Two of these parts, joined together, form the square heated chamber of a vacuum drying oven, so 400 ovens a year need 800. The chamber's front end is the sealing face for a silicone gasket, which bears between a 254 mm and a 264 mm square and needs the face flat to 0.1 mm; measured back from it, a flange surrounds the chamber from 31.5 to 36.5 mm, a back wall closes it at 355 mm, and behind the flange heaters press on the flat walls, each of which is stiffened by a bar 10 × 20 mm on edge along its middle. Inside there is water vapour at 5 mbar or less, outside the full atmosphere of 0.101 MPa, with the walls at 220 °C in use and at most 280 °C after a fault.

Air pressure bends the flat walls most at the corners and half as much at their middles. I therefore bend the corners from solid plate and put the welds in the middle of roof and floor. That makes each half a plain U with two bends, which a press brake can fold without a special die.

The plate is 304 stainless steel, 5 mm thick, which stands hot water vapour once passivated. Without the bars the corners would see 6 × (0.101 × 254² / 12) / 5² = 130 MPa, close to the hot yield of about 140 MPa. With them I expect about 70 MPa, still to be tested.

The long edges are bevelled by 35° from outside, down to a land of 1.5 mm. TIG welding then reaches right through the 5 mm, and no crack is left inside to hold vapour. The bevel ends at the flange's rear face. From there to the front the edges are square, and TIG reaches only about 3 mm into them from one side. This stretch is therefore welded from inside along its whole length, and from outside too as far as the flange. The crack that stays under the flange is open only to the outside and holds no vapour.

Welding pulls the front end out of true, so the sealing face is machined only when the chamber is complete. The half therefore has 2 mm of stock at its front end, which makes it 357 mm long until the face is machined. At the finished length of 355 mm it would have nothing to spare, and any cut would leave it too short.

CAD program (CadQuery, mm):

```python
"""Chamber half. A U of plate, the finished rim on z = 0; two are welded right through along roof and floor, and the seams ground flush."""

from math import radians, tan
import cadquery as cq

SHEET = 1.5  # thickness of the cabinet's front panel, not of this plate
BORE, WALL, CORNER_R = 254, 5, 7  # full vacuum: 70 MPa in the stiffened walls and 90 at the flange; they yield at 205 cold and 140 at 220 C
OUTSIDE = BORE + 2 * WALL
RIM = 25  # stands proud of the cabinet; its edges are eased to R0.5 by hand, to spare the gasket's lip, but drawn sharp
BACK_Y = 330
COLLAR_T = 5
BREAK_T = 5
STIFFENER_Y = SHEET + BREAK_T + COLLAR_T
SEAM_LAND, SEAM_BEVEL = 1.5, 35  # weld preparation of the long seams
rim_stock = 2  # in front of the finished rim; machined off when the chamber is welded
bevelled = True

root, flare = BORE / 2 + SEAM_LAND, (WALL - SEAM_LAND) * tan(radians(SEAM_BEVEL))
bore = (
    cq.Workplane("XY", origin=(0, 0, rim_stock))
    .rect(BORE / 2, BORE, centered=(False, True))
    .extrude(-(rim_stock + RIM + BACK_Y))
    .edges("|Z and >X")
    .fillet(CORNER_R)
)
half = (
    cq.Workplane("XY", origin=(0, 0, rim_stock))
    .rect(OUTSIDE / 2, OUTSIDE, centered=(False, True))
    .extrude(-(rim_stock + RIM + BACK_Y))
    .edges("|Z and >X")
    .fillet(CORNER_R + WALL)
    .cut(bore)
)
if bevelled:
    groove = (  # the weld that fills this groove is left out
        cq.Workplane("XY", origin=(0, 0, -RIM - BACK_Y))
        .polyline([(0, root), (flare, OUTSIDE / 2), (0, OUTSIDE / 2)])
        .close()
        .extrude(BACK_Y - STIFFENER_Y)
    )
    half = half.cut(groove).cut(groove.mirror("XZ"))

result = half
```
